This is the outer conductor of an MHV jack, in air. All heights are from its mouth.

**Plug side**
- Barrel 9.60 to 9.70 mm, clear for 11 mm.
- The plug's spring contact enters at 8.38 mm, runs in a bore of 8.10 to 8.15 mm and stops at 8.4. Its insulation needs 7.3 mm beyond.
- Two separate steel studs, 1.95 mm thick, stand opposite each other at 4.2. Their tips span 11.02 mm.

**Rear side**
- A Kovar tube, 11.58 mm outside and 10 mm inside, stands with its foot at 14. Leave it free for at least 2 mm below its ceramic seal at 19.5.
- A ceramic guide of 12.8 mm bore, from 15.75 to 17.75, centres the shell.

Each stud carries 50 N axially; a hand puts 100 N sideways on the mouth. Bakes reach 450 °C. 1,000 a year.

Steel studs have to be welded on and plugs wear the bore, so I choose 304L, turned from bar with the jack's diameters cut in one chucking.

The barrel is 9.65 mm. Inside, 8.38 mm tapers to 8.13 mm between heights 1.5 and 3, closing the spring contact gradually. A square shoulder at 8.4 is the stop.

The stud seats are milled blind, 2 mm wide, with floors 4.4 mm from the axis. About 0.33 mm of metal remains, so the bore stays unbroken. It is reamed after welding, which could distort it. A groove 0.4 mm deep runs round the barrel at stud height and leaves a 0.36 mm wall.

At the rear a 12.6 mm collar runs in the guide with 0.1 mm a side. Its 11.6 mm seat, 3 mm deep, is nickel-plated and brazed over the tube. The shell ends at 17, leaving 2.5 mm of tube free below the seal.

The model, in CadQuery:

```python
"""Jack shell."""

import cadquery as cq

LEAD_IN = 0.3  # chamfers that lead one piece into the next
BREAK = 0.15  # chamfer on the collar's outer edge, at the rear
BARREL_D, BARREL_L, RIM_R = 9.65, 11.2, 0.25
ENTRY_D, ENTRY_CHAMFER = 8.38, 0.22
ENTRY_L, TAPER_TO = 1.5, 3
CONTACT_D, REFERENCE_Z = 8.13, 8.4  # bore and stop for the plug's outer contact
THROAT_D = 7.3  # takes the plug's insulation
COLLAR_D = 12.6
SHELL_L, SHELL_SEAT_D, SHELL_SEAT_L = 17, 11.6, 3
GROOVE_R, GROOVE_DEPTH = 1.5, 0.4
STUD_Z = 4.2
STUD_SPAN = 11.02
STUD_SEAT_D, STUD_SEAT_X = 2, 4.4  # blind, so that the bore stays smooth
STUD_L = STUD_SPAN / 2 - STUD_SEAT_X


def half_section(outside, inside):
    """The sketch to revolve: two rows of (diameter, z) corners, each from the mouth up."""
    return cq.Workplane("XZ").polyline([(d / 2, z) for d, z in outside + inside[::-1]]).close()


def rims(piece, d, z):
    """The round edges at this (diameter, z) corner."""
    return piece.edges("%CIRCLE").filter(
        lambda edge: abs(edge.radius() - d / 2) + abs(edge.Center().z - z) < 0.001
    )


seat_z = SHELL_L - SHELL_SEAT_L
outside = [(BARREL_D, 0), (BARREL_D, BARREL_L), (COLLAR_D, BARREL_L), (COLLAR_D, SHELL_L)]
inside = [(ENTRY_D, 0), (ENTRY_D, ENTRY_L), (CONTACT_D, TAPER_TO),
          (CONTACT_D, REFERENCE_Z), (THROAT_D, REFERENCE_Z), (THROAT_D, seat_z),
          (SHELL_SEAT_D, seat_z), (SHELL_SEAT_D, SHELL_L)]

shell = half_section(outside, inside).revolve(360, (0, 0, 0), (0, 1, 0))
shell = rims(shell, *outside[0]).fillet(RIM_R)
shell = rims(shell, *inside[0]).chamfer(ENTRY_CHAMFER)
shell = rims(shell, THROAT_D, seat_z).chamfer(LEAD_IN)
shell = rims(shell, *outside[-1]).chamfer(BREAK)

groove = (
    cq.Workplane("XZ")
    .moveTo(BARREL_D / 2 - GROOVE_DEPTH + GROOVE_R, STUD_Z)
    .circle(GROOVE_R)
    .revolve(360, (0, 0, 0), (0, 1, 0))
)
shell = shell.cut(groove)

for side in (1, -1):
    stud_seat = (
        cq.Workplane("YZ", origin=(side * STUD_SEAT_X, 0, STUD_Z))
        .circle(STUD_SEAT_D / 2)
        .extrude(side * STUD_L)
    )
    shell = shell.cut(stud_seat)

result = shell
```
